- Stub shaft on the undriven side of a tilting seat. It hangs that side in a bearing on the cradle's arm.
- Datum: the inner face of the seat's aluminium side frame, on the tilt axis; outward is positive.
- The frame is 20 mm thick, with a 50.4 mm hole in a flat eye 96 mm across.
- The ball bearing, 50 mm in bore, lies from 36 to 48 mm. A loose ring on the shaft fills the space between frame and bearing.
- A cover closes the bearing's housing at 73 mm. On the inside, the subject's hips need the room from 18 mm inward.
- The seat is already between the arms when this part goes in.
- Load: up to 2.4 kN across the shaft, which swings through 44 degrees. The loose ring takes the push along the axis.
- One a year.

With the seat already between the arms, a flange wide enough for its screws can't come through the bearing from outside. So the flange lies on the inner face of the frame, and the shaft is pushed outward through frame, ring and bearing.

I turn it from C45 and nickel-plate it. The shaft is 15 µm under 50 mm, to slide through the bearing, and ends 4 mm beyond it. The size follows the bearing: 2.4 kN at 42 mm from the datum bends the shaft at its flange with only 100,800 / 12,270 = 8 MPa.

The flange matches the 96 mm eye and is 12 mm thick, within the 18 mm allowed. Six countersunk M8 screws leave nothing standing out beside the subject's hip. The frame's hole is 0.4 mm loose, so four 10 mm dowels between the screws fix the shaft's position.

CAD program (CadQuery, mm):

```python
"""Idle trunnion. Z = 0 is the flange's inner face, 12 mm inward of the frame's inner face; +Z points outward."""

from math import cos, radians, sin
import cadquery as cq

TRUNNION_BLOCK_X = 294
TRUNNION_D, TRUNNION_FLANGE_D, TRUNNION_FLANGE_T, TRUNNION_CIRCLE, PITCH_BEARING = 50, 96, 12, 74, (72, 12)  # 61910
TRUNNION_DOWEL_ANGLES = (30, 150, 210, 330)  # here the dowels only fix the shaft's position; on the driven side they also carry the torque
BACK_HALF = 258
SLIP = 0.015  # play of a bearing's sliding ring
CLEARANCE = {3: 3.4, 4: 4.5, 5: 5.5, 6: 6.6, 8: 9, 10: 11, 12: 13.5, 16: 17.5}


def polar(radius, angle):
    return radius * cos(radians(angle)), radius * sin(radians(angle))


def circle_of(count, diameter, first=0):
    return [polar(diameter / 2, first + 360 * k / count) for k in range(count)]


TRUNNION_X = BACK_HALF - TRUNNION_FLANGE_T
TRUNNION_SCREWS = circle_of(6, TRUNNION_CIRCLE)
TRUNNION_DOWELS = [polar(TRUNNION_CIRCLE / 2, angle) for angle in TRUNNION_DOWEL_ANGLES]


def make_idle_trunnion():
    end = TRUNNION_BLOCK_X + PITCH_BEARING[1] + 4 - TRUNNION_X
    return (
        cq.Workplane("XY")
        .circle(TRUNNION_FLANGE_D / 2)
        .extrude(TRUNNION_FLANGE_T)
        .faces("<Z")
        .edges()
        .chamfer(1)
        .faces(">Z")
        .workplane(origin=(0, 0, 0))
        .circle((TRUNNION_D - SLIP) / 2)  # slides through a 61910
        .extrude(end - TRUNNION_FLANGE_T)
        .faces(">Z")
        .edges()
        .chamfer(1)
        .faces("<Z")
        .workplane(origin=(0, 0, 0))
        .pushPoints(TRUNNION_SCREWS)
        .cskHole(CLEARANCE[8], 2 * 1.12 * 8, 90)
        .faces("<Z")
        .workplane(origin=(0, 0, 0))
        .pushPoints(TRUNNION_DOWELS)
        .hole(10)
    )


result = make_idle_trunnion()
```
